This bracket fixes a door closer's forearm to the door frame. Datum: the frame's face.

The forearm's pivot is a vertical pin 15 mm out. The pin is Ø7 with a Ø6 lower end that gets riveted over, and it needs support above and below. On it turns an eye, 16 mm across, which with its bush is 13 mm high. From there the forearm swings from 38 degrees on one side of square to 42 on the other.

Two 5 mm wood screws with Ø10 pan heads, 3.4 mm high, hold the bracket; a screwdriver must reach them straight from the front, and the fitter should be able to shift the bracket a little along the frame before tightening. The forearm can push with 1,100 N if someone forces the door. Visible, indoor use. Make it for 100,000 closers a year, one each.

Support on both sides of the pin suggests a channel. Pressed from 1.5 mm DC01 sheet in a progressive die, it needs one thickness and two bends, and is then painted.

The channel is 16.5 mm high outside, so the 13 mm eye and bush have 0.5 mm of play. The flanges are widest at the pin and fall away to 4 mm at the ends, with a rounded nose of 6.5 mm radius. That leaves the forearm free to swing and the screws open from the front.

The pin's holes differ: 7.1 mm above and 6.1 mm below, so the pin's shoulder lands on the lower flange. Each flange takes about 550 N; at the smaller hole that is 550 / (6.1 × 1.5) = 60 MPa of bearing pressure, low for this steel.

The back is 58 mm long. Its two slots, 44 mm apart, are 5.2 mm high and 10 mm long, which gives the fitter nearly 5 mm of movement along the frame.

The model, in FreeCAD:

```python
"""Shoe. Origin in the middle of the face that lies on the frame."""

from math import acos, atan2, cos, hypot, pi
import FreeCAD as App
import Part
from FreeCAD import Vector

PIVOT_HOLE = 7.1
SHOE_L, SHOE_H, SHOE_T, SHOE_BEND_R, SHOE_END_H, SHOE_PIN_X, SHOE_NOSE_R = 58, 16.5, 1.5, 1, 4, 15, 6.5
SHOE_PITCH, SHOE_SLOT, SHOE_SLOT_L = 44, 5.2, 10
PIN_TAIL = 6
SHOE_SLOPE = atan2(SHOE_PIN_X - SHOE_END_H, SHOE_L / 2) + pi / 2 - acos(SHOE_NOSE_R / hypot(SHOE_L / 2, SHOE_PIN_X - SHOE_END_H))
SHOE_APEX = SHOE_PIN_X + SHOE_NOSE_R / cos(SHOE_SLOPE)


def bend_edges(shape, x):
    """The two long edges of the back face at x."""
    return [
        e for e in shape.Edges
        if abs(e.CenterOfMass.x - x) < 1e-4 and abs(e.CenterOfMass.y) < 1e-4
    ]


def make_slot(y):
    """Slot through the back, long way along Y, centred at y."""
    r = SHOE_SLOT / 2
    a = y - (SHOE_SLOT_L / 2 - r)
    b = y + (SHOE_SLOT_L / 2 - r)
    outline = [
        Part.LineSegment(Vector(0, a, -r), Vector(0, b, -r)),
        Part.Arc(Vector(0, b, -r), Vector(0, b + r, 0), Vector(0, b, r)),
        Part.LineSegment(Vector(0, b, r), Vector(0, a, r)),
        Part.Arc(Vector(0, a, r), Vector(0, a - r, 0), Vector(0, a, -r)),
    ]
    wire = Part.Wire([g.toShape() for g in outline])
    return Part.Face(wire).extrude(Vector(SHOE_T, 0, 0))


flange = [(0, -SHOE_L / 2), (SHOE_END_H, -SHOE_L / 2), (SHOE_APEX, 0), (SHOE_END_H, SHOE_L / 2), (0, SHOE_L / 2)]
cavity = Part.makeBox(
    SHOE_APEX, SHOE_L, SHOE_H - 2 * SHOE_T,
    Vector(SHOE_T, -SHOE_L / 2, -SHOE_H / 2 + SHOE_T),
)
cavity = cavity.makeFillet(SHOE_BEND_R, bend_edges(cavity, SHOE_T))
pin = Vector(SHOE_PIN_X, 0, 0)
slots = [make_slot(y) for y in (-SHOE_PITCH / 2, SHOE_PITCH / 2)]

points = [Vector(x, y, -SHOE_H / 2) for x, y in flange]
shoe = Part.Face(Part.makePolygon(points + points[:1])).extrude(Vector(0, 0, SHOE_H))
nose = max(shoe.Edges, key=lambda e: e.CenterOfMass.x)
shoe = shoe.makeFillet(SHOE_NOSE_R, [nose])
shoe = shoe.makeFillet(SHOE_BEND_R + SHOE_T, bend_edges(shoe, 0))
shoe = shoe.cut(cavity)
shoe = shoe.cut(Part.makeCylinder(PIVOT_HOLE / 2, SHOE_H, pin))
shoe = shoe.cut(Part.makeCylinder(PIN_TAIL / 2 + 0.05, SHOE_H, pin, Vector(0, 0, -1)))
for slot in slots:
    shoe = shoe.cut(slot)

result = shoe.removeSplitter()
Part.show(result)
```
